At each end of our air cylinder the cap screws and the customer's bracket screws share the same four axes. One piece has to do both jobs: clamp the cap to the barrel, and offer the bracket an M6 thread.

Take the cap's outer face as datum. The cap has a 10 mm hole down to 21.5 mm, then a 6.4 mm hole down to 32 mm. There the aluminium barrel begins, tapped M6 for 17 mm. Nothing may stand above the face. The bracket's screw enters 16 mm from the face.

Air at 8 bar pushes the cap off with 1,005 N, shared by four pieces, and the bracket can pull on them with the same force. They are tightened from the face with a 6 mm hexagon key. The cylinder gets splashed with water. Eight go into each cylinder, so we need 160,000 a year.

At 160,000 a year this is a cold-headed screw in 23MnB4, hardened, with zinc against the water.

The M6 shank is 24 mm long. It crosses 10.5 mm of cap and enters the barrel by 13.5 mm, over twice its diameter, because the thread there is aluminium. Each shank carries 1,005 / 4 = 251 N, or 251 / 20.1 = 12.5 MPa from the air.

The head is a sleeve, 9.7 mm across to slip into the 10 mm hole, and 21 mm long, so it ends 0.5 mm below the face. An M6 thread inside it takes the bracket's screw.

The key's socket shares that hole. At 6.1 mm across flats it is wider than the thread, so the bracket's screw passes through it. It is 4 mm deep and leaves 1.3 mm of wall at its corners. The thread runs from 4.5 to 17 mm below the face, so a screw that enters 16 mm engages 11.5 mm and does not bottom.

The part in build123d (millimetres):

```python
"""Sleeve screw. Z = 0 is the underside of the head, 21.5 mm below the cap's outer face, and +Z points out of the cap."""

from math import radians, tan
from typing import NamedTuple
from build123d import *

CUT = Mode.SUBTRACT
NZ = (0, 0, -1)


class Thread(NamedTuple):
    d: float
    pitch: float
    core: float


class Holes(NamedTuple):
    """Like holes: their mouths, their way, and size and depth at full diameter."""
    name: str
    at: list
    way: tuple
    d: float
    depth: float
    thread: Thread = None
    tapped: float = 0
    point: float = 140

    @property
    def tip(self):
        return self.depth + self.d / 2 * tan(radians(90 - self.point / 2))


M6 = Thread(6, 1, 5)
SLEEVE = 9.7
SLEEVE_L = 21
SHANK_L = 24
KEY = 6.1
KEY_L = 4
SLEEVE_HOLE = Holes("mounting thread", [(0, 0, SLEEVE_L)], NZ, M6.core, 18.2, M6, 16.5, 118)  # ISO 15552
SLEEVE_LINE = [(M6.d - 1.2, -SHANK_L), (M6.d, 0.6 - SHANK_L), (M6.d, 0), (SLEEVE - 0.6, 0), (SLEEVE, 0.3),
               (SLEEVE, SLEEVE_L - 0.3), (SLEEVE - 0.6, SLEEVE_L)]


def axial(at, way):
    return Plane(origin=at, z_dir=way)


def spin(line, mode=Mode.ADD, on=Plane.XY, ring=False):
    """Revolves (diameter, z) points, closed to the axis unless they are a ring's section."""
    line = line if ring else [(0, line[0][1]), *line, (0, line[-1][1])]
    with BuildSketch(Plane(on.origin, on.x_dir, -on.y_dir)) as section:
        Polygon(*dict.fromkeys((d / 2, z) for d, z in line), align=None)
    revolve(section.sketch, Axis(on.origin, on.z_dir), mode=mode)


def disc(d, z0, z1, mode=Mode.ADD, on=Plane.XY, draft=0):
    """A round of diameter d at z0, which narrows by the draft toward z1."""
    spin([(d, z0), (d - 2 * abs(z1 - z0) * tan(radians(draft)), z1)], mode, on)


def drill(*each):
    for h in each:
        for at in h.at:
            spin([(h.d, 0), (h.d, h.depth), (0, h.tip)], CUT, axial(at, h.way))
            if h.thread:
                disc(h.thread.d, 0, h.tapped, CUT, axial(at, h.way))


def hexagon(flats, z0, z1, mode=Mode.ADD, on=Plane.XY):
    """A socket, or a head with chamfered corners."""
    with BuildPart() as head:
        with BuildSketch(Plane.XY.offset(z0)):
            RegularPolygon(flats / 2, 6, major_radius=False)
        extrude(amount=z1 - z0)
        if mode != CUT:
            spin([(flats - 0.4, z0), (flats * 1.2, z0 + flats / 15), (flats * 1.2, z1 - flats / 15), (flats - 0.4, z1)], Mode.INTERSECT)
    add(on.location * head.part, mode=mode)


with BuildPart() as screw:
    spin(SLEEVE_LINE)
    hexagon(KEY, SLEEVE_L - KEY_L, SLEEVE_L, CUT)
    drill(SLEEVE_HOLE)

result = screw.part
```
